This nut holds a sensor insert down on a copper seal in a pressurised gas pipe. Datum is the top of the 316L nose it screws on, which has an M30 x 1.5 thread from there 16 mm down. The insert's collar, 22 mm across, stands 1 mm above the nose, and from it rises a 15.8 mm stem, up to +8, where a connector of the same width is welded on. The nut must press on the collar with about 17 kN, which takes about 80 Nm. Two neighbours limit it. A fixed pin beside the nose comes within 19.0 mm of the axis and ends at -7. From -13 up, a rib on the turning transmitter sweeps round at 20.4 mm radius. The nut is undone each time the probes are cleaned and must not seize, after months at up to 160 °C. Quantity: 3,000 a year.

Stainless on stainless under load tends to gall, so I change both alloy and surface: 17-4PH bar, bought already aged, with silver plating. It is turned and threaded, and the hexagon is milled.

The nut is 19 mm high, with its mouth at -12. Ten millimetres of thread engage, and a 3 mm relief lets the tool run out. The 6 mm lid has a 16.5 mm hole for the stem. It meets the collar at +1, so it never touches the nose.

The lowest 7 mm is a round skirt of 35 mm. It passes the pin with 1.5 mm to spare and leaves the hexagon, and the spanner, above the pin. The hexagon is 36 mm across flats, and its corners are turned to 39 mm, 0.9 mm inside the rib's path. The top ends at +7, below the connector.

The model, in OpenSCAD:

```openscad
// Union nut. z = 0 is its mouth, 12 mm below the top of the nose; the lid is up.

$fn = 96;

NOSE_R = 15;
RELIEF_W = 3;
NUT_AF = 36;  // 80 Nm seats the copper ring with 17 kN
NUT_R = 19.5;
NUT_H = 19;
NUT_SKIRT = 7;
NUT_LID = 6;
NUT_HOLE_R = 8.25;
NUT_SIDE = [[17, 0], [17.5, 0.5], [17.5, NUT_SKIRT], [NUT_R, NUT_SKIRT + 1]];
eps = 0.01;

module revolved(profile) {
    rotate_extrude() polygon(profile);
}

module hexagon(across, z, height) {
    translate([0, 0, z])
        cylinder(r = across / 2 / cos(30), h = height, $fn = 6);
}

module nut() {
    difference() {
        intersection() {
            revolved(concat(
                [[0, 0]],
                NUT_SIDE,
                [[NUT_R, NUT_H - 1], [NUT_R - 2.5, NUT_H], [0, NUT_H]]
            ));
            hexagon(NUT_AF, -eps, NUT_H + 2 * eps);
        }
        translate([0, 0, -eps])
            cylinder(r = NUT_HOLE_R, h = NUT_H + 2 * eps);
        translate([0, 0, -eps])
            cylinder(r = NOSE_R, h = NUT_H - NUT_LID + eps);
        translate([0, 0, NUT_H - NUT_LID - RELIEF_W])
            cylinder(r = NOSE_R + 0.25, h = RELIEF_W);
    }
}

nut();
```
